A servomotor hangs level off the back of a robot's reducer, and I need the piece between them. Datum is the reducer's rear face, on the shaft axis.

- Reducer: a pilot 70 across and 3 high; four M5 threads, 12 deep, on a 92 circle, at 22.5° and every 90° on.
- Motor: its face is at 36 mm, with a pilot 80 across and 3 high and four M6 screws on a 100 circle at 45°. They reach 10 mm past its face.
- Between them turns a shaft clamp 46 across. Its screw lies square to the shaft, 25 from datum and 15.5 off the axis towards 270°, and a key must reach it from the 0° side. That way in must close again.

The motor weighs 5.4 kg and gives 9.6 Nm peak. 60 a year.

I mill the piece from 6061, from both sides. The two pilots must share one axis, so a single 70 bore runs right through and opens to 80 for 3.5 mm at the motor end. The bore leaves 12 mm round the clamp.

The first 16 mm are round, 104 across. M6 threads on a 100 circle would break out of that, so the last 20 mm are a 105 square with 10 mm corner chamfers. The threads are 12 deep and their holes end inside the square part.

The M5 screws drop in from the motor's side, with heads sunk 6 mm under its flange, so the adapter goes on first and the motor after it.

For the key, a side hole 15.5 off the axis runs into the bore. Its outer 15 mm are tapped M12×1.5 for a screw plug, which keeps dirt out.

The model, in CadQuery:

```python
"""Motor adapter. The datum, the reducer's rear face, lies at z = 112; the motor is toward +z, and 0 degrees is +x."""

import math
import cadquery as cq

PITCH = {3: 0.5, 4: 0.7, 5: 0.8, 6: 1, 8: 1.25, 10: 1.5, 12: 1.75, 16: 2}
CORE = {3: 2.5, 4: 3.3, 5: 4.2, 6: 5, 8: 6.8, 10: 8.5, 12: 10.2, 16: 14}
CLEAR = {3: 3.4, 4: 4.5, 5: 5.5, 6: 6.6, 8: 9, 10: 11, 12: 13.5}
COUNTERBORE = {3: 6.5, 4: 8, 5: 9.5, 6: 11, 10: 18}
FINE = 1.5  # pitch of the screw plug
DRILL_POINT = 140
LEAD_IN = 0.5
SIDES = (0, 90, 180, 270)  # quarter turns, for the four screws of each circle
REDUCER_END = 112
REAR_PILOT = 70
CLAMP_Y = -15.5
CLAMP_Z = 137
ADAPTER_SQUARE, ADAPTER_CORNER, ADAPTER_ROUND, ADAPTER_STEP = 105, 10, 104, 128
ADAPTER_PCD = 92
ADAPTER_CLOCK = 22.5
ADAPTER_COUNTERBORE = 6
PLUG_THREAD = 12
PLUG_TAP = 15
MOTOR_Z = 148
MOTOR_PILOT = 80
MOTOR_PILOT_L = 3
MOTOR_PCD = 100
MOTOR_THREAD = 12


def polar(r, angle):
    return r * math.cos(math.radians(angle)), r * math.sin(math.radians(angle))


def circle_of(pcd, angles):
    return [polar(pcd / 2, a) for a in angles]


def half_section(*points):
    """A profile of (radius, z) points, to be revolved about Z."""
    return cq.Workplane("XZ").polyline(points).close()


def point_of(d):
    return d / 2 / math.tan(math.radians(DRILL_POINT / 2))


def drilled_depth(d, thread):
    return thread + 2 * PITCH[d]


def tapped(d, thread):
    """A blind tapped hole, entered from z = 0."""
    core, depth = CORE[d], drilled_depth(d, thread)
    profile = half_section((0, 0), (d / 2, 0), (d / 2, -thread), (core / 2, -thread), (core / 2, -depth), (0, -depth - point_of(core)))
    return profile.revolve(360, (0, 0), (0, 1)).val()


ADAPTER_HOLES = circle_of(ADAPTER_PCD, [ADAPTER_CLOCK + a for a in SIDES])
MOTOR_HOLES = circle_of(MOTOR_PCD, [45 + a for a in SIDES])

adapter = (
    cq.Workplane("XY", origin=(0, 0, ADAPTER_STEP))
    .rect(ADAPTER_SQUARE, ADAPTER_SQUARE)
    .extrude(MOTOR_Z - ADAPTER_STEP)
    .edges("|Z")
    .chamfer(ADAPTER_CORNER)
    .union(
        cq.Workplane("XY", origin=(0, 0, REDUCER_END))
        .circle(ADAPTER_ROUND / 2)
        .extrude(ADAPTER_STEP - REDUCER_END)
    )
)

adapter = (
    adapter.faces(">Z")
    .workplane(origin=(0, 0, MOTOR_Z))
    .cboreHole(REAR_PILOT, MOTOR_PILOT, MOTOR_PILOT_L + 0.5)
)
adapter = adapter.faces("<Z").edges(cq.selectors.RadiusNthSelector(0)).chamfer(LEAD_IN)
adapter = adapter.faces(">Z").edges("%CIRCLE").chamfer(LEAD_IN)

screw = tapped(6, MOTOR_THREAD)
adapter = (
    adapter.faces(">Z")
    .workplane(origin=(0, 0, MOTOR_Z))
    .pushPoints(ADAPTER_HOLES)
    .cboreHole(CLEAR[5], COUNTERBORE[5], ADAPTER_COUNTERBORE)
    .pushPoints(MOTOR_HOLES)
    .cutEach(lambda loc: screw.moved(loc), True)
)

# way in for the clamp screw's key
key_way = cq.Workplane("YZ", origin=(ADAPTER_SQUARE / 2, CLAMP_Y, CLAMP_Z))
adapter = adapter.cut(key_way.circle(PLUG_THREAD / 2).extrude(-PLUG_TAP))
adapter = adapter.cut(key_way.circle((PLUG_THREAD - FINE) / 2).extrude(-(ADAPTER_SQUARE / 2 - 15)))

result = adapter
```
